- Runs through a robot joint's hollow motor shaft and turns with the output. It guards the cables and carries the output's angle to a sensor at the far end.
- Datum: the output flange's outer face, depths measured inward.
- Output flange: recess 18.5 mm across and 1.2 mm deep, then a 16.5 mm bore to 4.2 mm. Nothing may stand above the datum.
- Motor shaft: 17 mm bore from 5 mm inward, up to 3000 rpm. The tube must not touch it.
- Tail bearing: 15 × 20 × 3.5, from 82.6 to 86.1 mm deep.
- A magnetic encoder ring with an M15 × 0.5 thread clamps that bearing through a shim. The tube may end no deeper than 91.2 mm, where the ring's lip stands with its thinnest shim.
- Cables are fed through with plugs on: the worst is an 8.8 mm plug beside two 2.6 mm wires.
- Two per robot, 600 a year.

The two wires lie side by side along the plug, so together they need about 8.8 + 2.6 = 11.4 mm, and the bore is 13 mm. Outside, the shaft allows 17 mm. A 16 mm shank leaves 0.5 mm all round and a 1.5 mm wall.

At the tail the 15 mm bearing cuts the wall to 1 mm, and the fine thread takes more. That rules out plastic and makes aluminium doubtful. I turn the tube from drawn 304, which is strong at this thickness and at most weakly magnetic next to the encoder's tracks.

The front seat is 16.54 mm, a press fit in the 16.5 mm bore, with a short cone leading into it. An 18 mm collar stops it in the recess and ends 0.1 mm below the datum, so the link can't bear on it.

The shoulder at 82.6 mm locates the bearing, and the encoder ring pulls against it. The tube ends at 91 mm. Its mouth is chamfered for the plugs and cables.

The model, in CadQuery:

```python
"""Wrist cable tube, along z. The datum, the output flange's outer face, is at z = 36, and depths run toward -z."""

from math import hypot
import cadquery as cq

CENTRE = 0.02  # what the spigots that keep gear, motor and cable tube on one axis are smaller than their H6 bores
TIGHT = 0.04  # what a turned press seat is larger than its bore
LEAD_IN = 0.5
EDGE = 0.3

# the small shaft; bearings and seals as (bore, outside, width)
nose_over = 1
tube_diameter, tube_bore = 15, 13
bearing, tail_bearing_size = (25, 32, 4), (15, 20, 3.5)
seal, nose_seal = (25, 32, 4), (20, 26, 4)
spring = (28.2, 31.6, 0.3, 1.6)

SHIM = 0.5  # steel seat of a wave spring
PILOT, HUB = 3, 3  # heights of the motor case's spigot in the gear, and of the hub on it
SPIGOT = 2  # depth of the output flange's spigot in the gear
PEEL = 1  # the laminated shim behind each encoder ring, in the middle of its range of 0.2 to 1.8; the rings have as much room to move
RING_LIP = (0.6, 1.8)
TUBE_COLLAR = 1.2
READER_LIFT = 10
READER_GAP = 1.3  # track to board, set to 0.05 by the shims; the sensor chip takes 0.9 of it

# size 17 drive train
gear_length, flange_height, case_flange = 25, 8, 3
stack, winding = 17, 4
brake_length = 12

# the levels along its axis follow from the lengths of its parts
gear_face = case_flange + gear_length
link_face = gear_face + flange_height
nose_end = gear_face - SPIGOT + nose_seal[2] + nose_over
tube_seat = nose_end + 0.8
hub_top = case_flange + PILOT + HUB
bearing_top = hub_top - seal[2] - 1.5
bearing_end = bearing_top - bearing[2]
floor = bearing_end - HUB
stack_top = floor - 1 - winding
stack_end = stack_top - stack
plate_top = stack_end - winding - 1.5
plate_end = plate_top - bearing[2] - spring[3] - SHIM
brake_end = plate_end - brake_length
tail_bearing = brake_end - PEEL
reader = brake_end - READER_LIFT
track = reader + READER_GAP
tube_end = track + RING_LIP[1] + PEEL


def chamfered(points):
    """A turned outline as (diameter, z); a third value chamfers that corner."""
    out = []
    for k, (d, z, *size) in enumerate(points):
        for other in (points[k - 1], points[(k + 1) % len(points)]) if size else ():
            part = size[0] / hypot((other[0] - d) / 2, other[1] - z)
            out.append((d + (other[0] - d) * part, z + (other[1] - z) * part))
        if not size:
            out.append((d, z))
    return out


def profile(points):
    """The half section of a turned piece, to revolve about z."""
    return cq.Workplane("XZ").polyline([(d / 2, z) for d, z in chamfered(points)]).close()


def tube_outline():
    """Collar, seat in the output flange, shank, and the tail with its bearing seat and a fine thread for the encoder ring."""
    shoulder = tail_bearing + tail_bearing_size[2]
    seat, tail = tube_diameter + 1.5 + TIGHT, tube_diameter - CENTRE
    return [
        (tube_diameter + 3, link_face - 0.1),
        (tube_diameter + 3, link_face - TUBE_COLLAR),
        (seat, link_face - TUBE_COLLAR),
        (seat, tube_seat),
        (tube_diameter + 1, nose_end),
        (tube_diameter + 1, shoulder),
        (tail, shoulder),
        (tail, tube_end, EDGE),
        (tube_bore, tube_end, EDGE),
        (tube_bore, link_face - 0.1, LEAD_IN),
    ]


tube = profile(tube_outline()).revolve(360, (0, 0, 0), (0, 1, 0))

result = tube
```
